Design the deck that closes a drone's arm clamps from above and carries its avionics. Origin at the centre, y aft; places mirrored about both axes unless signed.
- M5 studs from below: on each 45° diagonal at radii 124 and 208, 28.5 mm either side; at (40, 136) and (138, 42). An M5 bolt from above: at 124 on each diagonal.
- M3 fixings: (153, 14), (92, 38), (50, 58), and (−131, ±29). Supports of 4.2 mm: x ±37.5, y −119.5 and −72.5.
- A power board lies below; its screws, at radius 64 with 7.6 mm heads, stay reachable.
- Leg screws with 9.5 mm heads drop through: around (150, 106), radius 11, at 64.8°, 199.8° and 289.8° to x.
- Leads drop at (0, −97), (±92, 0), (−131, 0); 17 mm bushings at (±100, +145).
- Room: 340 mm wide at the waist, 395 at the corners.
- 5.6 kN in its plane; 200 a year.

Access shapes this plate as much as strength. A 140 mm hatch in the middle clears the power board's screw heads, which reach 68 mm from the centre. Twelve 11 mm holes let the leg screws and their driver through, so the legs can be undone with the deck in place.

It is laser-cut from 3 mm 6061-T6. That thickness gives six turns of M3 thread, so the light units screw straight into tapped holes and need no nuts below. The studs pass through 5.5 mm holes and take their nuts on top.

Windows under the modules let leads drop straight through the deck and run on beneath it. The weakest line runs fore and aft through the hatch and the windows ahead of and behind it, where 98 mm of the length is left: 5,600 N / (98 × 3 mm²) = 19 MPa, far below the 276 MPa yield. So the openings cost nothing that matters.

CAD program (CadQuery, mm):

```python
"""Upper plate."""

import math
import cadquery as cq

SIDES = (1, -1)
QUADRANTS = ((1, 1), (-1, 1), (-1, -1), (1, -1))
CLEAR = {3: 3.4, 4: 4.5, 5: 5.5, 6: 6.6}  # clearance holes
STANDOFF_D = {3: 4.2, 4: 7.1, 5: 7.1}


def grid(x, y):
    """Four places, mirrored about both axes."""
    return [(sx * x, sy * y) for sx, sy in QUADRANTS]


def polar(radius, angles):
    return [(radius * math.cos(math.radians(a)), radius * math.sin(math.radians(a))) for a in angles]


ARM_ANGLES = (45, 135, 225, 315)  # rear right, rear left, front left, front right
ARM_Z = 534
PLATE_T, PLATE_GAP, PLATE_INSET, PLATE_CORNER_R = 3, 57, 13, 8
LOWER_PLATE_Z = ARM_Z - PLATE_GAP / 2 - PLATE_T
ROOT_CLAMP_RS = (124, 208)
CROSS_BOLT_R = ROOT_CLAMP_RS[0]  # through the inner clamp, which backs the tube all round
ROOT_BOLT_Y = 28.5
SPACER_PLACES = grid(40, 136) + grid(138, 42)
DRIVER_HOLE_D = 11
COAX_HOLE = (100, 145)
POWER_MODULE_X = -131
UPPER_WINDOWS = ((0, 106, 76, 40), (0, -97, 50, 30), (96, 0, 28, 44), (-96, 0, 28, 44), (POWER_MODULE_X, 0, 18, 30))
HATCH_D = 140
BRIDGE_SCREWS = grid(50, 58)
CROSS_BOLT_PLACES = polar(CROSS_BOLT_R, ARM_ANGLES)
ROOT_BOLT_PLACES = [
    (cq.Location((0, 0, 0), (0, 0, 1), a) * cq.Location((r, s * ROOT_BOLT_Y, 0))).toTuple()[0][:2]
    for a in ARM_ANGLES
    for r in ROOT_CLAMP_RS
    for s in SIDES
]
STUD_PLACES = ROOT_BOLT_PLACES + SPACER_PLACES  # the studs go in first, and locate the clamps and the spacers
FRAME_BOLT_PLACES = STUD_PLACES + CROSS_BOLT_PLACES
CANOPY_PLAN = ((55, -160), (162, -205), (205, -162), (177, 0), (205, 162), (162, 205), (76, 186), (54, 174))
LUG_SCREW = (153, 14)
GROMMET_HOLE = 17
SLEEVE_D = 30
LEG_TOP = cq.Vector(150, 106, LOWER_PLATE_Z)  # where the leg's axis meets the lower plate
LEG_FOOT = cq.Vector(246, 310, SLEEVE_D / 2)  # where the axes of leg and skid meet
LEG_WAY = (LEG_FOOT - LEG_TOP).normalized()
LEG_LEAN = math.degrees(LEG_WAY.getAngle(cq.Vector(0, 0, -1)))
SOCKET_SCREWS = polar(11, (90, 225, 315))  # all three lie beside the arm, under holes in the upper plate
PAYLOAD_Y = -96
PAYLOAD_HOLES = grid(37.5, 23.5)
MODULE_X = 92
MODULE_SCREW_Y = 38
POWER_MODULE_SCREW_Y = 29


def mirrored(half):
    """A closed outline from its right half."""
    return [*half, *((-x, y) for x, y in reversed(half))]


def socket_places():
    """Each leg socket: z up its leg, x level."""
    ways = [cq.Vector(sx * LEG_WAY.x, sy * LEG_WAY.y, LEG_WAY.z) for sx, sy in QUADRANTS]
    return [
        cq.Location(cq.Plane(origin=(x, y, LEG_TOP.z), xDir=(way.y, -way.x, 0), normal=way * -1))
        for (x, y), way in zip(grid(LEG_TOP.x, LEG_TOP.y), ways)
    ]


SOCKET_SEAT = cq.Location((0, 0, 0), (1, 0, 0), -LEG_LEAN)  # the lower plate's underside, seen from a socket
SOCKET_SCREW_PLACES = [
    (socket * SOCKET_SEAT * cq.Location((x, y, 0))).toTuple()[0][:2]
    for socket in socket_places()
    for x, y in SOCKET_SCREWS
]
PAYLOAD_SCREWS = [(x, PAYLOAD_Y + y) for x, y in PAYLOAD_HOLES]
LUG_SCREWS = grid(*LUG_SCREW)
MODULE_SCREWS = grid(MODULE_X, MODULE_SCREW_Y) + [(POWER_MODULE_X, s * POWER_MODULE_SCREW_Y) for s in SIDES]
DECK_TAPS = LUG_SCREWS + MODULE_SCREWS + BRIDGE_SCREWS
COAX_HOLES = [(s * COAX_HOLE[0], COAX_HOLE[1]) for s in SIDES]
UPPER_PLATE_HOLES = (
    (CLEAR[5], FRAME_BOLT_PLACES),
    (HATCH_D, [(0, 0)]),
    (STANDOFF_D[3], PAYLOAD_SCREWS),
    (3, DECK_TAPS),
    (DRIVER_HOLE_D, SOCKET_SCREW_PLACES),
    (GROMMET_HOLE, COAX_HOLES),
)

plate = (
    cq.Workplane("XY")
    .polyline(mirrored(CANOPY_PLAN))
    .close()
    .offset2D(-PLATE_INSET, "intersection")
    .extrude(PLATE_T)
    .edges("|Z")
    .fillet(PLATE_CORNER_R)
)

for x, y, width, length in UPPER_WINDOWS:
    window = (
        cq.Workplane("XY")
        .center(x, y)
        .rect(width, length)
        .extrude(PLATE_T)
        .edges("|Z")
        .fillet(PLATE_CORNER_R)
    )
    plate = plate.cut(window)

for d, places in UPPER_PLATE_HOLES:
    plate = plate.cut(cq.Workplane("XY").pushPoints(places).circle(d / 2).extrude(PLATE_T))

result = plate
```
